A drone's motor housing clamps onto the end of a carbon arm tube, 45 mm outside with a 2 mm wall, and this part protects the tube from the clamp. Measured back from the tube's end, two narrow ribs of the housing grip at 12 and 45 mm in 49 mm bores, its end wall reaches to 65 mm, and a 5 mm dowel enters from below at 28 mm to fix the motor's angle. The rotor lifts with 410 N on an axis 70 mm beyond the tube's end; water and fertilizer reach the joint, and 8,000 are needed a year.

Clamped directly, the ribs would bite into the carbon. Taken at the middle of the ribs, the thrust makes 410 x 0.0985 = 40 N m. Over their 33 mm spacing that is a couple of 1.2 kN. Half the thrust adds to it at the rib nearer the rotor, which presses with 1.4 kN on a line about 3 mm wide.

An aluminium sleeve spreads it. It is 49 mm outside to fit the bores and 45.3 mm inside, which leaves 0.15 mm all round for adhesive. At 66 mm long it runs under both ribs and just past the end wall, and gives 9,300 mm² of bond.

One 5.1 mm hole through the lower wall takes the dowel, which stops the housing from turning or sliding off. I turn it from 6061-T6 tube, so little metal is cut away, and anodise it. Anodising alone won't keep wet carbon from corroding the aluminium, as any scratch from pushing the tube in lets it start. With a gap of only 0.05 mm, the tube could scrape along the bore and wipe the adhesive off. So the gap is 0.15 mm, and 0.1 mm glass beads in the adhesive hold the carbon off the metal all round. The adhesive fills the gap to both ends and covers the tube's cut end. It also fills three spare dowel holes in the tube, which is drilled alike for all four arms. The dowel touches both carbon and aluminium, so it goes in with sealant to keep the water out. The inner edge is chamfered by 0.5 mm where the tube enters.

The part in CadQuery (millimetres):

```python
"""Tube ferrule. Bonded over the carbon tube's end, it takes the clamp's ribs. A dowel through both sets the motor's tilt and keeps the housing on.
The tube's axis is the x axis, which points outward; x = 0 is the rotor's axis, 70 mm beyond the tube's end, and z points up."""

import cadquery as cq

TUBE_D = 45
BOND_GAP = 0.15  # all round, for adhesive with 0.1 mm glass beads, which keep the carbon off the aluminium
TUBE_END = -70
PAN_Z = (-31, -12.5)
FERRULE_D, FERRULE_L, DOWEL_X, DOWEL_D = 49, 66, -98, 5


def ferrule_blank():
    r, bore, x0, x1 = FERRULE_D / 2, TUBE_D / 2 + BOND_GAP, TUBE_END - FERRULE_L, TUBE_END
    return [(x1, bore), (x0 + 0.5, bore), (x0, bore + 0.5), (x0, r - 0.5), (x0 + 0.5, r), (x1, r)]


dowel_hole = (
    cq.Workplane("XY", origin=(DOWEL_X, 0, PAN_Z[0]))
    .circle((DOWEL_D + 0.1) / 2)
    .extrude(12)
)

result = (
    cq.Workplane("XY")
    .polyline(ferrule_blank())
    .close()
    .revolve(360, (0, 0, 0), (1, 0, 0))
    .cut(dowel_hole)
)
```
